Water must be kept out of a drone's power plug where its nose enters the controller's port. The seal sits in a groove round the nose.

- Groove: 4.2 mm wide. Its floor is an oblong 9 mm across. From the plug's middle it reaches 13 mm to a square end, corner radius 2.3 mm. At the other end a gable starts 11.5 mm out at the sides and peaks at 14.5 mm, radii 2.1 and 0.6 mm.
- The port's wall lies 1 mm outside the groove's floor all round, and up to 0.1 mm more on one side if the plug sits off centre.
- It must stay in place when the plug is pulled, and let the plug go in by hand.
- Hosing, pesticide mist, -20 °C.
- 200,000 a year.

A plain band squeezed into a 1 mm space would be hard to push in, so only three narrow ribs touch the port. At a rib the band is 1.35 mm thick, squeezed 0.35 mm or 26%. With the plug off centre, 0.25 mm is left on the loose side. Between ribs it is 0.6 mm thick.

Rubber does not compress, so it needs somewhere to go. The band is 3.6 mm wide and fills about 84% of the space between groove and port.

It is moulded 0.2 mm smaller all round than the groove's floor. That stretches it 2% and keeps it seated when the plug is pulled. It follows the gabled outline, so the squeeze is the same everywhere.

Silicone stays soft at -20 °C. It is pressed in a simple two-part mould and stripped off over its own ribs.

The model, in build123d:

```python
"""Plug seal."""

from math import hypot
from build123d import *

NOSE_END = 13.9
NOSE_W = 10.8
NOSE_R = 3.2
GABLE_X, GABLE_L, GABLE_R, GABLE_TIP_R = 15.7, 3.7, 3, 1.5
SEAL_H = 3.6
SEAL_GROOVE = 0.9
SEAL_RIB = 0.45
SEAL_VALLEY = -0.3
SEAL_RIBS = 3
SEAL_STRETCH = 0.2  # moulded this much smaller all round, so that it is stretched 2% onto its groove


def nose_outline(grow, z):
    """The nose's section, grown all round; the gabled end keys the plug."""
    end, y, slope = NOSE_END + grow, NOSE_W / 2 + grow, GABLE_L / (NOSE_W / 2)
    peak = GABLE_X + grow * hypot(1, slope)
    with BuildSketch(Plane.XY.offset(z)) as nose:
        Polygon((-end, -y), (peak - slope * y, -y), (peak, 0), (peak - slope * y, y), (-end, y), align=None)
        for x, r in ((-end, NOSE_R), (peak - slope * y, GABLE_R), (peak, GABLE_TIP_R)):
            fillet(nose.vertices().filter_by(lambda v: abs(v.X - x) < 0.01), r + grow)
    return nose.sketch


steps = 2 * SEAL_RIBS
with BuildPart() as seal:
    loft([nose_outline((SEAL_RIB if k % 2 else SEAL_VALLEY) - SEAL_STRETCH, SEAL_H * k / steps) for k in range(steps + 1)], ruled=True)
    extrude(nose_outline(-SEAL_GROOVE - SEAL_STRETCH, 0), amount=SEAL_H, mode=Mode.SUBTRACT)

result = seal.part
```
